Design the rotating block of a nine-piston hydraulic motor: 34 MPa, 2,100 rpm, 1,500 a year. Datum: the mean plane of the piston balls on the shaft axis, z towards the valve plate.

- Pistons: 27 mm, on a 100 mm circle, reaching z = 94.3 at most.
- Valve plate: face at z = 105.5, kidneys 11 mm wide on a 50 mm radius, oil film between 80 and 120 mm diameter.
- Shaft: involute spline of module 1.25, 37 teeth, 20° pressure angle, z = −15 to 15; 43 mm beyond.
- A ball guide with a 56.2 mm bore slides on the block, z = −16.5 to 11. Nine 7 mm springs at 32 mm radius push on it from a seat at z = 46.
- A tilted plate sweeps up to z = 15.4.
- Brake plates grip it from z = 36 upwards with nine lobes, 15.4 mm wide, centred at 70 mm radius, which stand inwards from a 137 mm bore.

Pistons push sideways with up to 29.8 kN at z = 0 and turn it with 853 N m. We can't nitride in-house.

Steel pistons and a steel valve plate would scuff on plain steel, so the block is 42CrMo4, turned from tempered bar, and goes out for nitriding at the end.

The body is 136 mm across and starts at z = 17.5, clear of the tilted plate. Blind bores run to z = 96 and leave a 9.5 mm floor with an 11 mm wide port for each. The piston bores' thinnest wall, on the outside, is 4.5 mm: 34 × 13.5/4.5 = 102 MPa on average. A tube with this wall all round peaks at 34 × (18² + 13.5²)/(18² − 13.5²) = 121 MPa. Neighbouring bores stand 7.2 mm apart.

A 56 mm snout carries the ball guide and brings the spline down to the plane of the balls, where the side force acts, so that force doesn't tip the block. A 4 mm fillet joins snout and body.

Springs sit in 7.5 mm holes between the bores. Nine 16 mm flutes, also between the bores, drive the brake plates. On the valve face a sealing land from 80 to 120 mm is ground, with a drained groove and a narrow supporting rim outside it.

CAD program (FreeCAD, mm):

```python
"""Cylinder block. The brief's datum, the mean plane of the piston balls, lies at z = 265 here (BALL_Z); z points the same way."""

import FreeCAD as App
import Part
from FreeCAD import Vector
from math import acos, atan2, cos, degrees, hypot, pi, radians, sin, tan

BLOCK_SPLINE = (1.25, 37)
PISTONS = 9
PISTON_D = 27
PISTON_R = 50
BALL_Z = 265
BLOCK_R = 68
BLOCK_Z = 282.5
BLOCK_HUB_D = 56
BLOCK_TOP = 370.5
BORE_TOP = 361
BLOCK_SPRING_D = 7
BLOCK_SPRING_R = 32
BLOCK_SPRING_TOP = 311
BLOCK_HUB_ROUND = 4
SPLINE_L = 30
SPLINE_FOOT, SPLINE_TOP = BALL_Z - SPLINE_L / 2, BALL_Z + SPLINE_L / 2  # centred where the pistons push sideways, so that they don't tip the block
KIDNEY_R = PISTON_R
KIDNEY_W = 11
BLOCK_PORT_ARC = 12
FILM_D = (80, 120)
FACE_RELIEF, SUPPORT_R = 1, 63.5  # outside a drained groove, the block's rim steadies it on the plate
BRAKE_Z = 299
FLUTE_D = 16
FLUTE_R = 70

AXIS = Vector(0, 0, 1)


def polar(r, angle, z=0):
    return Vector(r * cos(radians(angle)), r * sin(radians(angle)), z)


def around(count, start=0):
    return [start + 360 * k / count for k in range(count)]


def drill(r, start, d, z0, z1):
    """A ring of round cutters, one for each piston."""
    cutter = Part.makeCylinder(d / 2, z1 - z0, Vector(r, 0, z0))
    return [cutter.rotated(Vector(0, 0, 0), AXIS, angle) for angle in around(PISTONS, start)]


def flank(module, teeth, shift, backlash, angle, tip_r):
    """(radius, degrees from the tooth's middle) up an involute flank, with the root that a hob leaves."""
    a, r, nose = radians(angle), module * teeth / 2, 0.2 * module
    sunk, aside = (1.25 - shift) * module - nose, pi * module / 4 + backlash / 2 - (1.25 * module - nose) * tan(a) - nose / cos(a)
    points = []
    for g in map(radians, (90, 65, angle + 25, angle + 13, angle + 6)):
        x, y = sunk / tan(g) + nose * cos(g), r - sunk - nose * sin(g)
        points.append((hypot(x, y), degrees(pi / teeth - atan2(x, y) + (sunk / tan(g) - aside) / r)))
    start = max(points[-1][0], r * cos(a))
    for radius in (start + (tip_r - start) * k / 6 for k in range(1, 7)):
        b = acos(r * cos(a) / radius)
        points.append((radius, degrees((pi / 2 + 2 * shift * tan(a) - backlash / module) / teeth + tan(a) - a - tan(b) + b)))
    return points


def toothing(module, teeth, shift=0, backlash=0, addendum=1.25, angle=20):
    """What gear() takes."""
    return module, teeth, shift, backlash, angle, module * (teeth / 2 + addendum + shift)


def arc(start, middle, end):
    return Part.Arc(start, middle, end).toShape()


def spline(points):
    curve = Part.BSplineCurve()
    curve.interpolate(points)
    return curve.toShape()


def gear(module, teeth, shift, backlash, angle, tip):
    """The outline of the broach that cuts inner teeth."""
    side = flank(module, teeth, shift, backlash, angle, tip)
    (root, foot), (tip, land), pitch = side[0], side[-1], 360 / teeth
    outline = []
    for middle in around(teeth):
        outline += [
            spline([polar(r, middle - a) for r, a in side]),
            arc(polar(tip, middle - land), polar(tip, middle), polar(tip, middle + land)),
            spline([polar(r, middle + a) for r, a in reversed(side)]),
            arc(polar(root, middle + foot), polar(root, middle + pitch / 2), polar(root, middle + pitch - foot)),
        ]
    return Part.Wire(outline)


def spline_bore(module, teeth):
    return round(20 * module * (teeth - 1.7)) / 20


BLOCK_GAPS = toothing(*BLOCK_SPLINE)
FLUTE_Z = BRAKE_Z + 0.5

# Turned body
hub_r, bore_r = BLOCK_HUB_D / 2, spline_bore(*BLOCK_SPLINE) / 2
hub = Part.makePolygon([
    Vector(hub_r - 0.5, 0, SPLINE_FOOT),
    Vector(hub_r, 0, SPLINE_FOOT + 0.5),
    Vector(hub_r, 0, BLOCK_Z - BLOCK_HUB_ROUND),
])
hub_round = arc(
    Vector(hub_r, 0, BLOCK_Z - BLOCK_HUB_ROUND),
    Vector(hub_r + BLOCK_HUB_ROUND * (1 - cos(pi / 4)), 0, BLOCK_Z - BLOCK_HUB_ROUND * (1 - sin(pi / 4))),
    Vector(hub_r + BLOCK_HUB_ROUND, 0, BLOCK_Z),
)
barrel = Part.makePolygon([
    Vector(hub_r + BLOCK_HUB_ROUND, 0, BLOCK_Z),
    Vector(BLOCK_R, 0, BLOCK_Z),
    Vector(BLOCK_R, 0, BLOCK_TOP),
    Vector(FILM_D[0] / 2, 0, BLOCK_TOP),
    Vector(FILM_D[0] / 2, 0, BLOCK_TOP - FACE_RELIEF),
    Vector(25, 0, BLOCK_TOP - FACE_RELIEF),
    Vector(25, 0, SPLINE_TOP + 10),
    Vector(bore_r, 0, SPLINE_TOP + 10),
    Vector(bore_r, 0, SPLINE_FOOT),
    Vector(hub_r - 0.5, 0, SPLINE_FOOT),
])
profile = Part.Wire(hub.Edges + [hub_round] + barrel.Edges)
block = Part.Face(profile).revolve(Vector(0, 0, 0), AXIS, 360)

# Drained groove in the face, turned so that its seam falls in a flute
groove_foot = Vector(0, 0, BLOCK_TOP - FACE_RELIEF)
groove = Part.makeCylinder(SUPPORT_R, FACE_RELIEF, groove_foot).cut(
    Part.makeCylinder(FILM_D[1] / 2, FACE_RELIEF, groove_foot)
)
block = block.cut(groove.rotated(Vector(0, 0, 0), AXIS, 180 / PISTONS))

# Inner spline
block = block.cut(Part.Face(gear(*BLOCK_GAPS)).extrude(Vector(0, 0, BLOCK_TOP)))

# Piston bores, spring pockets and flutes
block = block.cut(drill(PISTON_R, 0, PISTON_D, BLOCK_Z, BORE_TOP))
block = block.cut(drill(BLOCK_SPRING_R, 180 / PISTONS, BLOCK_SPRING_D + 0.5, BLOCK_Z - BLOCK_HUB_ROUND, BLOCK_SPRING_TOP))
block = block.cut(drill(FLUTE_R, 180 / PISTONS, FLUTE_D, FLUTE_Z, BLOCK_TOP))

# Kidney ports
inner, outer, end = KIDNEY_R - KIDNEY_W / 2, KIDNEY_R + KIDNEY_W / 2, BLOCK_PORT_ARC / 2
outline = Part.Wire([
    arc(polar(outer, -end, BORE_TOP), polar(outer, 0, BORE_TOP), polar(outer, end, BORE_TOP)),
    arc(
        polar(outer, end, BORE_TOP),
        polar(KIDNEY_R, end, BORE_TOP) + polar(KIDNEY_W / 2, end + 90),
        polar(inner, end, BORE_TOP),
    ),
    arc(polar(inner, end, BORE_TOP), polar(inner, 0, BORE_TOP), polar(inner, -end, BORE_TOP)),
    arc(
        polar(inner, -end, BORE_TOP),
        polar(KIDNEY_R, -end, BORE_TOP) + polar(KIDNEY_W / 2, -end - 90),
        polar(outer, -end, BORE_TOP),
    ),
])
kidney = Part.Face(outline).extrude(Vector(0, 0, BLOCK_TOP - BORE_TOP))
for angle in around(PISTONS):
    block = block.cut(kidney.rotated(Vector(0, 0, 0), AXIS, angle))

result = block
Part.show(result)
```
